A ball detent holds a turntable in its home position, and a magnetic sensor has to confirm it. Design the part that carries the sensor from the detent's block. Both must keep their setting when the machine's cover is taken off.

Origin: middle of the block's top face; y points away from the table's axis, which lies at y -42.5. Sizes in mm.

- Block: 40 x 12.7, held down by two M4 screws at x ±10 that pass through it.
- Sensor: threaded barrel M8x1, 30 long, 8 g, upright at (0, 55.5), its face at height 23.5. Two thin nuts, 13 across flats, come with it. It stands in a 10 mm hole in the cover.
- Circuit board below: one of its screws, at (0, 30.5), must stay within reach of a key from above.
- Turning parts above: screw heads at height 3.8, between y 5.6 and 11.4; a disc at height 5.48, out to y 24.5.

The only loads are the sensor's weight and its light lead. Quantity: 50 a year.

Fixing the sensor to the detent's block, not to the cover, keeps the two in step. A flat arm is enough, so I have it laser cut from aluminium plate and anodised.

The turning screw heads decide the thickness. They pass 3.8 above the block: 3.04 plate clears them by about 0.8, while the next stock thickness, 4.76, would hit them. The block's own two M4 screws also hold the arm, through 4.5 holes. With button heads, 2.2 high, they end at 5.24, just under the disc.

The arm is as wide as the block, 40, and tapers to 20 at its tip. The sensor's hole is 8.3, without a thread: a nut on either face clamps the barrel and sets its height. A 12 mm hole at y 30.5 lets a key down to the circuit board's screw, and still leaves about 10 mm of plate on each side.

CAD program (build123d, mm):

```python
"""Home sensor arm."""

from math import radians, tan
from build123d import *

UP = (0, 0, 1)
AFT = (0, 1, 0)
RIGHT = (1, 0, 0)
SIDES = (-1, 1)
PLATE_3 = 3.04
PLATE_13 = 12.7
CLEAR = {3: 3.4, 4: 4.5, 5: 5.5}
HOME_Y = 98
HALL_D = 8
DETENT_BLOCK = (40, PLATE_13, 14.5)
DETENT_BLOCK_Y = 42.5
DETENT_SCREW_X = 10
BOARD_EDGE = 5
CONTROLLER, CONTROLLER_AT = (180, 80), (0, 108)
CONTROLLER_HOLES = [(x, s * (CONTROLLER[1] / 2 - BOARD_EDGE)) for x in (BOARD_EDGE - CONTROLLER[0] / 2, 0, CONTROLLER[0] / 2 - BOARD_EDGE) for s in SIDES]
CONTROLLER_SCREWS = [(CONTROLLER_AT[0] + u, CONTROLLER_AT[1] + v) for u, v in CONTROLLER_HOLES]
HANGING = (Align.CENTER, Align.CENTER, Align.MAX)


def at(x=0, y=0, z=0, way=UP, turn=0):
    """A place whose z axis points along way, turned about that axis."""
    x_dir = RIGHT if not way[0] else AFT if not way[1] else UP
    return Location(Plane((x, y, z), x_dir, way)) * Rot(0, 0, turn)


def drilled(d, depth, mouths, out=UP, point=False):
    """Holes from mouths on a face that looks along out; point: they end in the drill's cone."""
    with Locations(*[at(*m, out) for m in mouths]):
        Cylinder(d / 2, depth, align=HANGING, mode=Mode.SUBTRACT)
        if point:
            with Locations((0, 0, -depth)):
                Cone(0, d / 2, d / 2 / tan(radians(59)), align=HANGING, mode=Mode.SUBTRACT)


def outline(corners, plane=Plane.XY):
    """A sketch through corners (u, v) or (u, v, radius)."""
    points = [c[:2] for c in corners]
    if sum(a[0] * b[1] - a[1] * b[0] for a, b in zip(points, points[1:] + points[:1])) < 0:
        points.reverse()
    with BuildSketch() as sketch:
        Polygon(*points, align=None)
        for u, v, radius in (c for c in corners if len(c) > 2):
            fillet(sketch.vertices().sort_by_distance((u, v, 0))[0], radius)
    return plane * sketch.sketch


# Origin: the middle of the detent block's top. Sensor and detent keep their setting when the cover comes off
half, edge, reach, end = DETENT_BLOCK[0] / 2, DETENT_BLOCK[1] / 2, HOME_Y - DETENT_BLOCK_Y, 10
with BuildPart() as arm:
    side = [(half, -edge, 2), (half, edge, 10), (end, reach + end, 6)]
    extrude(outline(side + [(-x, *rest) for x, *rest in side[::-1]]), PLATE_3)
    drilled(CLEAR[4], PLATE_3, [(s * DETENT_SCREW_X, 0, PLATE_3) for s in SIDES])
    drilled(HALL_D + 0.3, PLATE_3, [(0, reach, PLATE_3)])
    drilled(12, PLATE_3, [(0, min(y for _, y in CONTROLLER_SCREWS) - DETENT_BLOCK_Y, PLATE_3)])  # for the key to the controller's screw

result = arm.part
```
